Head shell for a care robot. Datum: centre of the neck flange's upper face; x sideways, y backward, z up.

Below: M5 screws at (±27, ±27), 4 mm pins at (±42, 0), a 30 mm cable grommet at (0, 34). The neck stands in a 138 mm hole in the trunk at z = 24; the trunk's top rises 8.5° to the back. The trunk is nylon, stands at z = -793 and swells by up to 0.9%.

Face: a 1.7 mm visor, 194 x 132 mm, corners 38 mm, centred at z = 180. It belongs to a 145 mm radius sphere about z = 175.5, and lies on the 1.8 mm lip of a lamp tray with a 179 x 117 mm body.

Ears: 66 mm speakers, M3 on a 53 mm square, at x = ±140, z = 175.5, under 100 mm caps.

Forehead: 12 mm lenses at x = ±15 and upright lights at x = ±28, behind an 82 x 25 mm window at y = -128, z = 270, facing 14° upward. The camera itself looks 4° down, and its lenses reach aslant through the wall into the window.

It bears 60 N forward at z = 175.5. Damp warmth, disinfectant. 200 a year.

The visor is already part of a sphere of 145 mm radius, so the head is that ball, and the visor lies flush in it. A helmet 3.5 mm proud covers crown, ears and back. I make it in rotomoulded PA6, 3 mm thick and painted, in a mould that parts through the ears.

The visor's rebate is 3.7 mm deep, for visor, tray lip and two layers of tape, with a 1 mm gap round the edge. The routed opening inside it is 180 x 118 mm, which lets the tray's body through and keeps a ledge of 8 mm. Flat bosses take the speakers, each with a 61 mm hole, and a raised flat on the forehead takes the camera window.

The neck is 122 mm across, so it stands in its hole with 8 mm round it. At the back, though, the hole's edge lies at z = 34. If the head widened from that height, the edge would have only 5.9 mm over it. In damp warmth the trunk grows by 0.9% of 827 mm, or 7.4 mm, and would press on the head. So the neck runs straight up to z = 40; that leaves 10.7 mm, and 3.3 mm once the trunk has swollen. Its floor holds four M5 rivet nuts. The push makes 10.5 N m, or about 97 N on each of two screws; that pull on the nylon is to be tested. One pin has a slot, so the floor can swell.

The model, in CadQuery:

```python
"""Head, in the robot's axes: z counts from the ground, and the brief's datum lies at (0, -3, 1176)."""

import math
import cadquery as cq

SIDES = (-1, 1)
WALL = 3
MELT = 1.5  # radius that the melt leaves in a corner of the room inside
HEIGHT = 1500
NECK_D, NECK_Z = 122, 1176
HEAD_R, HELMET = 145, 3.5  # the helmet stands proud of the ball, over crown, ears and back
HEAD_Y, HEAD_Z = -3, HEIGHT - HEAD_R - HELMET
HELMET_BROW, HELMET_LEAN, HELMET_HEM, HELMET_RAMP = 62, 5, 74, 7  # its rims lie before and under the head's centre
HEAD_CHIN = 36  # degrees under the ball's equator where it starts to draw in to the neck
NECK_TOP = 1216  # the head widens from here, clear of the trunk's deck when that has swollen
VISOR_W, VISOR_H, VISOR_R, VISOR_Z, VISOR_T = 194, 132, 38, 1356, 1.7
TRAY_LIP = 1.8
GLUE = 0.1
REBATE, REBATE_ROUND, VISOR_GAP = VISOR_T + TRAY_LIP + 2 * GLUE, 1.8, 1
BROW_W, BROW_H, BROW_AT, BROW_LEAN = 94, 34, (-131, 1446), 14  # camera boss
EAR_X = 140
EAR_D = 100
BROW = cq.Plane((0, *BROW_AT), (1, 0, 0), (0, -math.cos(math.radians(BROW_LEAN)), math.sin(math.radians(BROW_LEAN))))
FACE = cq.Plane((0, HEAD_Y, VISOR_Z), (1, 0, 0), (0, -1, 0))
EARS = [cq.Plane((s * EAR_X, HEAD_Y, HEAD_Z), (0, s, 0), (s, 0, 0)) for s in SIDES]


def grid(dx, dy, x=0.0, y=0.0):
    """Four places, dx by dy apart, round x, y."""
    return [(x + i * dx / 2, y + j * dy / 2) for j in SIDES for i in SIDES]


def pairs(*places):
    """Each place and its mirror image across the middle."""
    return [(s * x, y) for x, y in places for s in SIDES]


LENS_AT, LENS_HOLE, SLIT_AT, SLIT = pairs((15, 0)), 15, pairs((28, 0)), (4, 16)
FACE_LEDGE = 7
SPEAKER_CUT = 61
SPEAKER_SCREWS = grid(53, 53)
DOWEL_HOLE = 4.3
SWELL = 3
NECK_BOLTS, NECK_DOWELS, NECK_WAY, NECK_WAY_AT = grid(54, 54), pairs((42, 0)), 32, (0, 34)
NUT_SIZES = {3: (5, 6.2), 5: (7, 8.4)}  # rivet nuts: hole, countersink


def rounded(width, height, corner):
    return cq.Sketch().rect(width, height).vertices().fillet(corner).reset()


def crossing(one, other):
    """Picks the edges along which the skins of two bodies cross."""
    skins = [body.val().Shells()[0] for body in (one, other)]

    def picks(edge):
        middle = cq.Vertex.makeVertex(*edge.positionAt(0.5).toTuple())
        return all(skin.distance(middle) < 0.01 for skin in skins)

    return picks


def rebate(wall):
    """The seat of tray and visor; with a wall, the hump that it makes inside."""
    # the ball's seam lies at the back
    ball = cq.Workplane(cq.Plane((0, HEAD_Y, HEAD_Z), (0, 1, 0), (0, 0, 1))).sphere(HEAD_R - REBATE - wall)
    return (
        cq.Workplane(FACE)
        .placeSketch(rounded(VISOR_W + 2 * (VISOR_GAP + wall), VISOR_H + 2 * (VISOR_GAP + wall), VISOR_R + VISOR_GAP + wall))
        .extrude(HEAD_R + 10)
        .cut(ball)
        .faces("%SPHERE").edges().fillet(REBATE_ROUND + wall)
    )


def helmet(wall):
    """A larger ball as far as its two rims, where it ramps down into the head."""
    centre, lean = (0, HEAD_Y, HEAD_Z), math.radians(HELMET_LEAN)
    r, slope = HEAD_R + HELMET - wall, math.atan2(HELMET, HELMET_RAMP)
    cap = cq.Workplane(cq.Plane(centre, (0, 0, -1), (1, 0, 0))).sphere(r)
    for toward, rim, side in (
        (cq.Vector(0, -math.cos(lean), -math.sin(lean)), HELMET_BROW, -1),
        (cq.Vector(0, 0, -1), HELMET_HEM, 1),
    ):
        crest = math.asin(rim / (HEAD_R + HELMET)) - wall * math.tan(slope / 2) / r
        top = cq.Vector(r * math.cos(crest), r * math.sin(crest), 0)
        down = cq.Vector(-math.sin(crest + slope), math.cos(crest + slope), 0)
        foot, back = top + down * (2 * HELMET_RAMP), top - down * (3 * r)
        cap = cap.intersect(
            cq.Workplane(cq.Plane(centre, toward.cross(cq.Vector(side, 0, 0)), (side, 0, 0)))
            .polyline([(0, back.y), (back.x, back.y), (foot.x, foot.y), (0, foot.y)])
            .close()
            .revolve(360, (0, 0, 0), (0, 1, 0))
        )
    return cap.faces("%SPHERE").edges().filter(lambda e: e.Length() > r).fillet(10 - wall)


def head_body(wall=0.0):
    """A ball that draws in to the neck, with the helmet, the camera's boss, two ear bosses and the visor's rebate."""
    chin, (vx, vz) = math.radians(HEAD_CHIN), (NECK_D / 2, NECK_TOP - HEAD_Z)
    dx, dz = HEAD_R * math.cos(chin) - vx, -HEAD_R * math.sin(chin) - vz
    jaw = (dx ** 2 + dz ** 2) / (2 * (dx * math.cos(chin) - dz * math.sin(chin)))  # radius of the jaw's arc
    cx, cz = (HEAD_R - jaw) * math.cos(chin), (jaw - HEAD_R) * math.sin(chin)
    nape = (vx - wall, cz - math.sqrt((jaw - wall) ** 2 - (vx - wall - cx) ** 2))
    turn = (math.atan2(nape[1] - cz, nape[0] - cx) - chin) / 2  # to the middle of the jaw's arc
    cheek = (cx + (jaw - wall) * math.cos(turn), cz + (jaw - wall) * math.sin(turn))
    floor = NECK_Z + wall - HEAD_Z

    brow = (
        cq.Workplane(BROW)
        .placeSketch(
            rounded(BROW_W - 1.6 * wall, BROW_H - 1.6 * wall, 7 - wall).moved(cq.Location((0, 0, -wall))),
            rounded(BROW_W + 36 - 2.1 * wall, BROW_H + 30 - 2.1 * wall, 20 - wall).moved(cq.Location((0, 9, -70))),
        )
        .loft(ruled=True)
        .faces("<Y").edges().fillet(4 - wall)
    )

    half = (
        cq.Sketch()
        .arc((0, 0), HEAD_R - wall, 90, -90 - HEAD_CHIN)
        .arc(cheek, nape)
        .segment((nape[0], floor))
        .segment((0, floor))
        .close()
        .assemble()
        .vertices(cq.selectors.NearestToPointSelector((*nape, 0))).fillet(8 + wall)
        .reset()
        .vertices(cq.selectors.NearestToPointSelector((nape[0], floor, 0))).fillet(6 - wall)
        .reset()
    )
    ball = (
        cq.Workplane(cq.Plane((0, HEAD_Y, HEAD_Z), (0, 1, 0), (1, 0, 0)))
        .placeSketch(half)
        .revolve(360, (0, 0, 0), (0, 1, 0))
    )
    body = ball.union(brow)
    if wall:
        body = body.edges().filter(crossing(ball, brow)).fillet(wall)
    body = body.union(helmet(wall))

    for ear in EARS:
        beyond = cq.Workplane(ear).workplane(offset=-wall).box(2 * EAR_D, 2 * EAR_D, 20, centered=(True, True, False))
        boss = cq.Solid.makeCone(EAR_D / 2 + 12 - 0.5 * wall, EAR_D / 2 + 2 - 0.5 * wall, 12, cq.Vector(0, 0, -12 - wall))
        body = body.cut(beyond).union(cq.Workplane(obj=boss.moved(ear.location)))

    seat = rebate(wall)
    seated = body.cut(seat)
    if wall:
        seated = seated.edges().filter(crossing(body, seat)).fillet(MELT + 0.5)
    return seated


NECK = cq.Plane((0, HEAD_Y, NECK_Z), (1, 0, 0), (0, 0, -1))  # as seen from below
HOLE_DEEP = WALL + 3

skin = head_body().cut(head_body(WALL))

# visor's window
skin = (
    skin.copyWorkplane(cq.Workplane(FACE).workplane(offset=HEAD_R + 2))
    .placeSketch(rounded(VISOR_W - 2 * FACE_LEDGE, VISOR_H - 2 * FACE_LEDGE, VISOR_R - FACE_LEDGE))
    .cutBlind(-52)
)

# camera boss: slits and lenses
skin = (
    skin.copyWorkplane(cq.Workplane(BROW))
    .pushPoints(SLIT_AT)
    .slot2D(SLIT[1], SLIT[0], 90)
    .cutBlind(-(WALL + 1))
    .copyWorkplane(cq.Workplane(BROW))
    .pushPoints(LENS_AT)
    .hole(LENS_HOLE, HOLE_DEEP)
)

# neck: a round dowel hole and a slot that points at it, rivet nuts, and the cables' way
skin = (
    skin.copyWorkplane(cq.Workplane(NECK))
    .pushPoints(NECK_DOWELS[1:])
    .slot2D(SWELL + DOWEL_HOLE, DOWEL_HOLE)
    .cutBlind(-(WALL + 1))
    .copyWorkplane(cq.Workplane(NECK))
    .pushPoints(NECK_DOWELS[:1])
    .hole(DOWEL_HOLE, HOLE_DEEP)
    .copyWorkplane(cq.Workplane(NECK))
    .pushPoints(NECK_BOLTS)
    .cskHole(*NUT_SIZES[5], 90, HOLE_DEEP)
    .copyWorkplane(cq.Workplane(NECK))
    .pushPoints([(NECK_WAY_AT[0], -NECK_WAY_AT[1])])
    .hole(NECK_WAY, HOLE_DEEP)
)

# speakers in the ears
for ear in EARS:
    skin = (
        skin.copyWorkplane(cq.Workplane(ear))
        .pushPoints([(0, 0)])
        .hole(SPEAKER_CUT, HOLE_DEEP)
        .copyWorkplane(cq.Workplane(ear))
        .pushPoints(SPEAKER_SCREWS)
        .cskHole(*NUT_SIZES[3], 90, HOLE_DEEP)
    )

result = skin
```
